- Joins a rover's rear motor plate to the shaft on which the whole axle rocks ±8°.
- Datum: pivot axis at the block's front face; x rearward, z up.
- Shaft: 12.04 mm steel, pressed in 25 mm from the front.
- Stop pin: 8 mm, 24 mm long, parallel to the shaft, 18.5 mm to the right; 8 mm of it stands out in front.
- Motor plate: 3 mm aluminium, top at z -23.5, 82 mm long in x. M4 x 10 screws come up through it at x 6 and 20, y ±64.
- Motor leads start at x 29; a deck lies at z 37.9.
- Wheels: 62 N each at y ±153; 124 N on one if the other is in the air. The stop pin then takes about 1 kN.
- Dry use, 600 a year.

The 3 mm plate alone is a poor axle: 62 N x 153 mm = 9.5 N m at its middle, over 123 mm³, is 77 MPa, and the wheels would lean. The block therefore doubles as a beam. Its wings run 150 mm across, 14 mm high and 26 mm long. At their roots, with 124 N on one wheel, 124 x 128 = 15.9 N m over 849 mm³ gives 19 MPa.

Above the wings stands a centre 50 mm wide, which holds both pins. I mill it from 6061-T6 bar, because the two holes must be parallel and reamed for their press fits. Each runs through the full 26 mm; the 1 kN on the stop pin is spread over its 16 mm of grip.

The M4 threads are 9 mm deep, for screws that reach 7 mm, and stay inside the wings. The length of 26 mm keeps 3 mm from the motor leads. It is anodised with the reamed holes masked.

CAD program (build123d, mm):

```python
"""Rocker block."""

from build123d import *

SIDES = (-1, 1)
BASE = (Align.CENTER, Align.CENTER, Align.MIN)
FORE = Rot(0, -90, 0)
LEAD_IN, EDGE = 0.5, 0.3
DOWEL = 0.03
WHEEL_D = 125
AXLE_Z = WHEEL_D / 2
B6901 = (12, 24, 6, 15.8)
PIVOT_Z = 64
BLOCK_W = 50
BLOCK_TOP = 86
INSIDE_R = 7
ROCKER_L = 26
BLOCK_TAP = 9
WING_HALF, WING_H = 75, 14  # the rocker block's wings are the axle's beam
ROCKER_SCREWS = [(x, s * (WING_HALF - 11)) for x in (6, 20) for s in SIDES]
STOP_R = 18.5
STOP_D = 8
MOTOR_DROP = 22
MOTOR_FLOOR = AXLE_Z - MOTOR_DROP


def turned(*outline):
    """A half section in the XZ plane, from (radius, z) corners, to revolve about z."""
    with BuildSketch(Plane.XZ) as sketch:
        Polygon(*outline, align=None)
    return sketch.sketch


def bore(d, depth, lead=LEAD_IN):
    """The room of a bore with its lead-in, going down from z = 0."""
    with BuildPart() as room:
        revolve(turned((0, -depth), (d / 2, -depth), (d / 2, -lead), (d / 2 + lead, 0), (0, 0)), Axis.Z)
    return room.part


def block_section(*half, hollow):
    """An end face about the pivot, from its right half in the rover's y and z; the mill leaves its radius in the hollow corner."""
    corners = [(y, z - PIVOT_Z) for y, z in half]
    with BuildSketch() as face:
        Polygon(*corners, *[(-y, z) for y, z in corners[::-1]], align=None)
        for k, (y, z) in enumerate(corners):
            fillet([face.vertices().sort_by_distance((s * y, z))[0] for s in SIDES], INSIDE_R if k == hollow else 1)
    return face.sketch


def rocker_face():
    wing = MOTOR_FLOOR + WING_H
    return block_section((WING_HALF, MOTOR_FLOOR), (WING_HALF, wing), (BLOCK_W / 2, wing), (BLOCK_W / 2, BLOCK_TOP), hollow=2)


with BuildPart() as block:
    extrude(Plane.YZ * rocker_face(), amount=ROCKER_L)
    with Locations(FORE):
        add(bore(B6901[0], ROCKER_L), mode=Mode.SUBTRACT)
    with Locations(Pos(0, STOP_R, 0) * FORE):
        add(bore(STOP_D - DOWEL, ROCKER_L, EDGE), mode=Mode.SUBTRACT)
    with Locations(*[(x, y, MOTOR_FLOOR - PIVOT_Z) for x, y in ROCKER_SCREWS]):
        Cylinder(4 / 2, BLOCK_TAP, align=BASE, mode=Mode.SUBTRACT)  # M4

result = block.part
```
